A skimmer boat moves at 3 km/h and strains litter from the water in a basket. The basket needs a rear wall, against which the litter gathers.

Fits, measured up from the basket's underside:

- Side walls: inner faces 570 mm apart, aluminium, with lips turned inward whose underside is at 298 mm.
- Floor sheet: top at 4 mm, aluminium.
- The wall joins both sides and the floor for good.

Duties:

- Stop anything thicker than 15 mm.
- Leave at least 30% of the face open, so that water runs through instead of being pushed ahead.
- Bear 50 N spread over the face, the drag when it is clogged.
- No sharp top edge: hands reach in to clear it.

It works in salt water. 60 a year.

The neighbours are aluminium and the joint is permanent, so this is a 2 mm sheet of 5052-H32, laser-cut, folded once and welded in. It stands on the floor at 4 mm and ends at 296 mm, 2 mm under the side walls' lips. Its width is the full 570 mm.

Upright slots, 10 mm wide and 100 mm long, stop what is thicker than 15 mm. Two rows of 29 open 568 cm² of 1,664, or 34%. Their round ends leave no notch where a crack could start.

The bars between slots are 8 mm wide. An 11 mm belt between the two rows ties them together, so a bar is never free for more than 100 mm.

The top edge is folded 15 mm forward. This lip stiffens the one side that no weld holds against the 50 N, and its bend is round to the hand.

The lip's free edge, 2 mm thick, points into the basket at the hands that clear it. Left square from the laser, it would miss the duty of no sharp top edge. So both its corners are rounded to at least 0.5 mm, over the full 570 mm, before the wall is welded in.

The part in FreeCAD (millimetres):

```python
"""Basket back."""

import FreeCAD as App
import Part
from FreeCAD import Vector

BASKET_HALF = 285
BASKET_T = 2
BASKET_LIP = 30
SLOT_BELT = 22
FLOOR_TOP = 2 * BASKET_T
BACK_H, BACK_SLOT, BACK_SLOTS = 296, (10, 100, 18), 29
LIP_EDGE_R = 0.5  # at least, on both corners of the lip's free edge


def edges_at(shape, y, z):
    """The edges along x that run through (y, z)."""
    return [e for e in shape.Edges
            if abs(e.Length - 2 * BASKET_HALF) < 1e-3
            and abs(e.CenterOfMass.y - y) < 1e-3
            and abs(e.CenterOfMass.z - z) < 1e-3]


t, (w, h, pitch) = BASKET_T, BACK_SLOT
lip = BASKET_LIP / 2

# The folded sheet, with an inside radius of t
corners = [(0, FLOOR_TOP), (0, BACK_H), (lip, BACK_H), (lip, BACK_H - t), (t, BACK_H - t), (t, FLOOR_TOP)]
section = Part.makePolygon([Vector(-BASKET_HALF, y, z) for y, z in corners + corners[:1]])
back = Part.Face(section).extrude(Vector(2 * BASKET_HALF, 0, 0))
back = back.makeFillet(2 * t, edges_at(back, 0, BACK_H))
back = back.makeFillet(t, edges_at(back, t, BACK_H - t))

# Two rows of upright slots
r = w / 2
s = h / 2 - r
outline = Part.Wire([
    Part.LineSegment(Vector(-r, 0, -s), Vector(-r, 0, s)).toShape(),
    Part.Arc(Vector(-r, 0, s), Vector(0, 0, h / 2), Vector(r, 0, s)).toShape(),
    Part.LineSegment(Vector(r, 0, s), Vector(r, 0, -s)).toShape(),
    Part.Arc(Vector(r, 0, -s), Vector(0, 0, -h / 2), Vector(-r, 0, -s)).toShape(),
])
slot = Part.Face(outline).extrude(Vector(0, t, 0))
row = (h + SLOT_BELT / 2) / 2
slots = [slot.translated(Vector((i - (BACK_SLOTS - 1) / 2) * pitch, 0, z))
         for i in range(BACK_SLOTS)
         for z in (BACK_H / 2 - row, BACK_H / 2 + row)]
back = back.cut(slots)

lip_edges = edges_at(back, lip, BACK_H) + edges_at(back, lip, BACK_H - t)
back = back.makeFillet(LIP_EDGE_R, lip_edges)  # hands reach in over this edge

result = back
Part.show(result)
```
